- Delivers water from a foot pump into the basin of a hand wash stand, about 59 ml in half a second.
- Datum: the inlet axis where it meets the upright front face of the tank's boss.
- The boss is 28 mm thick, with a 24 mm round opening on the axis, from which an 8.4 mm slot runs out to each of two rivets. The 4.8 mm rivets pass through steel spacers in these slots, 8 mm across and 28 mm long, 16.5 mm to either side and 9 mm below the axis.
- From behind, a bought elbow with a 3/8 NPT male end (17.1 mm, 18 threads an inch) screws in. Its tube has a 6.35 mm bore.
- The basin begins at the boss's face, its rim 116 mm below the axis. Water should land clear of the back wall.
- Drinking-quality water up to 45 °C, outdoors. 2,000 a year.

PP suits warm water and injection moulding. Plain PP turns brittle in sunlight, so the spout is moulded in a UV-stabilised grade, approved for drinking water up to 45 °C with its stabiliser and pigment in it. The spout is one moulding with a shank 23.5 mm across and 26 mm long that passes into the boss. The shank's end is drilled and tapped straight (3/8 NPSC), to seal on the elbow's tapered thread. That leaves about 2.9 mm of wall round the thread, so the elbow must not be overtightened.

The waterway tapers from 8 to 6.3 mm, about the bore of the tube. There 59 ml in half a second runs at 3.8 m/s, which would splash. It leaves downward through a slot 7.6 mm wide and 19.6 mm long, whose larger area slows it to about 0.9 m/s if it fills. The slot's middle is 59 mm in front of the boss, clear of the back wall.

The body narrows from 49 to 30 mm. It is hollowed from below to a 2.5 mm skin, but two places stay about twice as thick: 4.7 to 5.7 mm between the waterway and the pocket above it, and 4.1 to 4.6 mm round the socket before it is drilled. They set the cooling time and may sink or hold voids, so the gate belongs near the shank, where it can pack them.

The model, in CadQuery:

```python
"""Spout, in UV-stabilised PP approved for drinking water."""

from math import radians, tan
import cadquery as cq

SKIN = 2.5  # injection mouldings
DRAFT = 0.6
SLOPE = tan(radians(DRAFT))
NPT_3_8 = (17.1, 1.411)
TAP_DRILL = {NPT_3_8: 15.25}  # the socket is straight: NPSC, which seals on a tapered NPT end
RIVET_HOLE = 4.9
SPOUT_L = 79
SPOUT_HALF = 25.5
SHANK_D = 23.5
SHANK_L = 26
NOZZLE_X = -65
SPOUT_RIVETS = [(y, -9) for y in (-16.5, 16.5)]
SOCKET_TAP, WATERWAY_Z, NOZZLE_W = 22, 3.5, 7.6


def pipe_socket(size, depth, tapped):
    """Inward from the end of the shank: the bore as it is moulded, or drilled and tapped."""
    d, pitch = size
    r, floor = TAP_DRILL[size] / 2, -depth - 1.55 * pitch
    wall = [(0, d / 2), (-depth, d / 2), (-depth, r)] if tapped else [(0, r - 0.2)]
    foot = r if tapped else r - 0.2 + floor * SLOPE
    return (
        cq.Workplane("XY", origin=(SHANK_L, 0, 0))
        .polyline([(0, 0), *wall, (floor, foot), (floor - foot / tan(radians(59)), 0)])
        .close()
        .revolve(360, (0, 0, 0), (1, 0, 0))
    )


def spout_body(inset):
    back, nose = SPOUT_HALF - inset, 15 - inset
    tip = inset - SPOUT_L
    plan = (
        cq.Sketch()
        .polygon([(9, back), (tip, nose), (tip, -nose), (9, -back), (9, back)])
        .vertices("<X")
        .fillet(13 - inset)
        .reset()
    )
    side = (
        cq.Workplane("XZ", origin=(0, 30, 0))
        .moveTo(9, 22 - inset)
        .threePointArc((-38, 19 - inset), (-SPOUT_L - 1, 7 - inset))
        .lineTo(-SPOUT_L - 1, -30)
        .lineTo(9, -30)
        .close()
        .extrude(60)
    )
    front = (
        cq.Workplane("XZ", origin=(0, 30, 0))
        .polyline([(-inset * 1.2, -30), (-inset * 1.4, 30), (-99, 30), (-99, -30)])
        .close()
        .extrude(60)
    )
    return (
        cq.Workplane("XY", origin=(0, 0, -19 - inset))
        .placeSketch(plan)
        .extrude(49 + inset, taper=2)
        .intersect(side)
        .edges(cq.selectors.BoxSelector((-99, -40, 3), (0, 40, 40)))
        .fillet(5 - inset)
        .intersect(front)
    )


def spout_underside():
    return (
        cq.Workplane("XZ", origin=(0, 30, 0))
        .polyline([(-99, -10), (-19, -10), (-13, -18), (1, -18), (1, -40), (-99, -40)])
        .close()
        .extrude(60)
        .edges(cq.selectors.NearestToPointSelector((-19, 0, -10)))
        .fillet(4)
        .edges(cq.selectors.NearestToPointSelector((-13, 0, -18)))
        .fillet(3)
    )


def spout_cores():
    """The waterway, and the pocket that thins the wall above it."""
    length = SHANK_L - NOZZLE_X - 11
    waterway = cq.Solid.makeCone(
        4, 4 - length * SLOPE, length, cq.Vector(SHANK_L, 0, WATERWAY_Z), cq.Vector(-1, 0, 0)
    )
    low = SHANK_D / 2 + 0.15
    pocket = (
        cq.Workplane("ZY", origin=(1, 0, 0))
        .moveTo((low + 30) / 2, 0)
        .rect(30 - low, 2 * 3.7)
        .extrude(1 - (NOZZLE_X + 18), taper=DRAFT)
        .intersect(spout_body(SKIN).translate((6, 0, 0)))
    )
    return waterway, pocket


def nozzle(width, start, end):
    plane = cq.Plane((NOZZLE_X + 6, 0, start), (1, 0, 0), (0, 0, end - start))
    return cq.Workplane(plane).slot2D(12 + width, width).extrude(abs(end - start), taper=DRAFT)


drilled = True

channel = (
    cq.Sketch()
    .polygon([(-5.7, WATERWAY_Z - 6), (5.7, WATERWAY_Z - 6), (6, 30), (-6, 30), (-5.7, WATERWAY_Z - 6)])
    .vertices("<Y")
    .fillet(5.5)
    .reset()
)
channel_wall = (
    cq.Workplane("YZ", origin=(NOZZLE_X, 0, 0))
    .placeSketch(channel)
    .extrude(-1 - NOZZLE_X)
    .intersect(spout_body(1))
)
shank = cq.Solid.makeCone(
    SHANK_D / 2, SHANK_D / 2 - SHANK_L * SLOPE, SHANK_L, cq.Vector(0, 0, 0), cq.Vector(1, 0, 0)
)
waterway, pocket = spout_cores()

spout = (
    spout_body(0)
    .cut(spout_body(SKIN))
    .union(channel_wall)
    .union(nozzle(NOZZLE_W + 5.2, 30, -11).intersect(spout_body(1)))
    .cut(spout_underside())
    .union(shank)
    .cut(waterway)
    .cut(pocket)
    .cut(nozzle(NOZZLE_W, -11, 30).intersect(spout_body(SKIN)))
    .cut(pipe_socket(NPT_3_8, SOCKET_TAP, drilled))  # 3/8 NPSC
)
if drilled:
    rivets = (
        cq.Workplane("YZ", origin=(1, 0, 0))
        .pushPoints(SPOUT_RIVETS)
        .circle(RIVET_HOLE / 2)
        .extrude(-5)
    )
    spout = spout.cut(rivets)

result = spout
```
